Wanted: the rigid core of a prosthetic thumb, 20 a year. Origin on its hinge axis z, x along the thumb, its pad toward -y.

1. It hinges in a fork 13.1 mm wide on a 5 mm pin, through two bushes 6 mm outside with flanges 0.5 mm thick.
2. A rod with a 7 mm ball pushes it closed. The ball's centre is 16 mm from the hinge, at -137°. As the thumb moves and its fork swivels, the middle of the rod's 2.5 mm neck swings from about -103° to -30° round the ball, and leans up to 6° toward -z and 33° toward +z. With the neck's width and some room, the seat must be open from -133° to -9°.
3. A 1 mm plate of stainless spring steel will close the ball's seat, on an M2 screw 9.5 mm from the hinge toward the ball.
4. From x = 34 a soft end is cast on, at least 14 mm deep and 19 mm wide. Its middle runs through (54, -2.8) and (76, -9.4).
5. The grip puts 87 N on the pad at (76, -9.4), across the thumb.

87 N on a 75 mm arm make 6.5 Nm, so the rod pushes with about 410 N at its 16 mm lever. Hinge, ball seat and finger must be one stiff piece. I mill it from 7075 from both sides and anodise it.

The hinge tongue is 12 mm thick; with both flanges it fills the fork to within 0.1 mm, which keeps the tip from wagging. The tail carries a seat of 7.06 mm for the ball, open at the top for assembly. A wedge is cut away where the neck swings. The rod pushes away from that gap, into the closed wall. At full grip it also leans 5.8° toward -z, so it lifts the ball against the thin cover plate with about 41 N. At 6.5 mm from the screw they make 270 Nmm, about 450 MPa in the 3.6 mm of plate left beside the screw's hole. Spring steel bears that; soft stainless steel would bend.

Beyond x = 34 the core becomes a blade 4 mm thick inside the soft end. At its root it is 10 mm deep and sees 87 N x 42 mm, about 55 MPa. Three 4 mm holes let the soft material grip through it.

The model, in build123d:

```python
"""Thumb."""

import math
from collections import namedtuple
from build123d import *

Bore = namedtuple("Bore", "at along d depth kind sink pitch", defaults=("drill", 0, 0))
PITCH = {2: 0.4, 2.5: 0.45, 3: 0.5, 4: 0.7, 8: 1, 12: 1.5}
DOWN = (0, 0, -1)


def polar(r, angle, about=(0, 0)):
    return about[0] + r * math.cos(math.radians(angle)), about[1] + r * math.sin(math.radians(angle))


def heading(a, b):
    return math.degrees(math.atan2(b[1] - a[1], b[0] - a[0]))


def point(frame, x=0, y=0, z=0):
    return tuple((frame * Pos(x, y, z)).position)


def way(frame, x=0, y=0, z=1):
    return tuple((Vector(point(frame, x, y, z)) - frame.position).normalized())


def seat(bore, proud=0):
    """Place of a screw or pin in a bore: z points out of it."""
    out = -Vector(bore.along)
    return Plane(Vector(bore.at) + out * proud, z_dir=out).location


TAIL = 16
TAIL_ANGLE = -137
BALL_AT = polar(TAIL, TAIL_ANGLE)
Digit = namedtuple("Digit", "width depth base rows dome facet", defaults=(14,))
DIGITS = {
    "index": Digit(17.5, 16.5, 32, ((32, 0, 0, 8.6, 9), (44, 1, 11, 8.7, 8.9), (55, 4.5, 24, 8.2, 8.6), (66, 10.5, 32, 7.4, 8.3), (76, 16.7, 32, 6.8, 7.7)), 13, 17),
    "middle": Digit(19, 16.5, 38, ((38, 0, 0, 8.6, 9.7), (49, 1.3, 11, 8.7, 9.2), (60, 4.8, 24, 8.2, 8.6), (71, 10.8, 32, 7.4, 8.3), (81, 17, 32, 6.8, 7.7)), 13),
    "ring": Digit(16.5, 16, 32, ((32, 0, 0, 8.3, 8.5), (44, 1, 11, 8.8, 8.8), (56, 4.8, 23, 7.6, 7.9), (68, 11, 30, 7, 7.5), (80, 18, 30, 6.4, 6.9)), 13),
    "little": Digit(14.5, 15, 32, ((32, 0, 0, 7.8, 7.5), (40, 0.8, 11, 7.8, 7.5), (48, 3.2, 22, 7.2, 7.2), (56, 7, 28, 6.8, 7), (64, 11.3, 28, 6.2, 6.5)), 12),
    "thumb": Digit(19, 16.5, 34, ((34, 0, 0, 8.6, 9.8), (44, -0.7, -8, 9, 10.3), (54, -2.8, -15, 8.6, 10.5), (65, -6, -17, 8, 10.5), (76, -9.4, -17, 7.2, 9.8)), 14),
}
TONGUE_R = 6
BLADE_HALF = 2
BLADE_R = (5, 4.8, 3)
KEY_HOLE = 4
BUSH_D = 6
THUMB_HALF, THUMB_SHOULDER = 6, (12.5, 16.5)
BALL_D = 7
SOCKET_PLAY = 0.06
ROD_FAN, ROD_FAN_FLOOR = (-133, -9), -3.1  # where the rod leaves the thumb's tail
KEEPER_SCREW = polar(9.5, TAIL_ANGLE)


def rounded(corners):
    """A polygon of (x, y, radius) corners."""
    spots, edges, ends = [Vector(x, y) for x, y, _ in corners], [], []
    for k, p in enumerate(spots):
        a, b, r = (spots[k - 1] - p).normalized(), (spots[(k + 1) % len(spots)] - p).normalized(), corners[k][2]
        half = math.radians(a.get_angle(b)) / 2
        ends.append((p + a * (r / math.tan(half)), p + b * (r / math.tan(half))))
        if r:
            edges.append(Edge.make_three_point_arc(ends[k][0], p + (a + b).normalized() * (r / math.sin(half) - r), ends[k][1]))
    edges += [Edge.make_line(ends[k - 1][1], e[0]) for k, e in enumerate(ends) if (ends[k - 1][1] - e[0]).length > 1e-6]
    return Face(Wire(edges))


def disc(d, at=(0, 0)):
    return Pos(*at) * Face(Wire.make_circle(d / 2))


def belt(*wheels):
    """The outline of a belt laid anticlockwise round (x, y, radius) wheels; one of negative radius presses it in."""
    runs, edges = [], []
    for a, b in zip(wheels, wheels[1:] + wheels[:1]):
        angle = heading(a, b) - math.degrees(math.acos((a[2] - b[2]) / math.dist(a[:2], b[:2])))
        runs.append((polar(a[2], angle, a), polar(b[2], angle, b), angle))
    for k, wheel in enumerate(wheels):
        wrap = (runs[k][2] - runs[k - 1][2]) % math.copysign(360, wheel[2])
        edges += [Edge.make_three_point_arc(runs[k - 1][1], polar(wheel[2], runs[k][2] - wrap / 2, wheel), runs[k][0]), Edge.make_line(*runs[k][:2])]
    return Face(Wire(edges))


def pad(face, z0, z1, at=Pos(), mode=Mode.ADD):
    """Extrudes an outline from z0 to z1 of the frame at."""
    return extrude(at * Pos(0, 0, z0) * face, amount=z1 - z0, dir=way(at), mode=mode)


def pocket(face, z0, z1, at=Pos()):
    return pad(face, z0, z1, at, Mode.SUBTRACT)


def spin(outline, at=Pos(), mode=Mode.ADD):
    """Revolves an outline of (radius, z) about z of the frame at."""
    return revolve(at * Face(Wire.make_polygon([(r, 0, z) for r, z in outline])), Axis(at.position, way(at)), mode=mode)


def pitch_of(bore):
    return bore.pitch or PITCH.get(bore.d)


def drill_of(bore):
    """Diameter and full depth of the drill that opens a bore."""
    if bore.kind == "tap":
        return round(bore.d - pitch_of(bore), 2 if bore.d < 3 else 1), bore.depth + 1.6 * pitch_of(bore)
    return (round(bore.d - 0.2, 1), bore.depth + 0.6) if bore.kind == "ream" else (bore.d, bore.depth)


def drill(bores):
    for bore in bores:
        (d, depth), r, sink = drill_of(bore), bore.d / 2, max(bore.sink, bore.d) / 2
        outline = [(0, 0), (sink, 0), (r, r - sink), (r, -bore.depth), (d / 2, -bore.depth), (d / 2, -depth), (0, -depth - 0.3 * d * (bore.kind != "flat"))]
        spin(list(dict.fromkeys(outline)), seat(bore), Mode.SUBTRACT)


ACROSS_X, ACROSS_Y = Plane.YZ.location, Plane.XZ.location  # outlines in (y, z) along +x, and in (x, z) along -y


def key_holes(name):
    return [Bore((x, y, BLADE_HALF), DOWN, KEY_HOLE, 2 * BLADE_HALF) for x, y, *_ in DIGITS[name].rows[1:-1]]


def digit_base(name, half, shoulder):
    """The grey base of a digit, with the blade that carries its soft end."""
    digit = DIGITS[name]
    wide, back = digit.width / 2 + 0.5, math.copysign(1, -digit.rows[-1][1])
    pad(Face(Wire.make_ellipse(digit.depth / 2, digit.width / 2)), shoulder[0], digit.base, ACROSS_X)
    for side in (-1, 1):
        pocket(rounded([(shoulder[0], side * half, 0), (shoulder[1], side * wide, 0), (shoulder[0], side * wide, 0)]), -20, 20, ACROSS_Y)
    pocket(rounded([(0, back * TONGUE_R, 0), (digit.facet, back * digit.depth / 2 + back * 0.1, 0), (0, back * 20, 0)]), -20, 20)
    root, bend, tip = ((*row[:2], r) for row, r in zip(digit.rows[::2], BLADE_R))
    pad(belt(root, bend), -BLADE_HALF, BLADE_HALF)
    pad(belt(bend, tip), -BLADE_HALF, BLADE_HALF)
    drill(key_holes(name))


BALL_TOP = (BALL_D + SOCKET_PLAY) / 2
THUMB_HOLES = [Bore((0, 0, THUMB_HALF), DOWN, BUSH_D, 2 * THUMB_HALF, "ream", BUSH_D + 0.6), Bore((*KEEPER_SCREW, BALL_TOP), DOWN, 2, 4.8, "tap")]

with BuildPart() as core:
    digit_base("thumb", THUMB_HALF, THUMB_SHOULDER)
    pad(belt((0, 0, TONGUE_R), (15, 0, TONGUE_R)), -THUMB_HALF, THUMB_HALF)
    pad(belt((0, 0, TONGUE_R - 0.5), (*BALL_AT, 5)), -THUMB_HALF, BALL_TOP)
    pocket(disc(BALL_D + SOCKET_PLAY, BALL_AT), -BALL_TOP, BALL_TOP)
    fan = [(*polar(9, a, BALL_AT), 0) for a in (ROD_FAN[0], sum(ROD_FAN) / 2, ROD_FAN[1])]
    pocket(rounded([(*BALL_AT, 0), *fan]), ROD_FAN_FLOOR, BALL_TOP)
    drill(THUMB_HOLES)

result = core.part
```
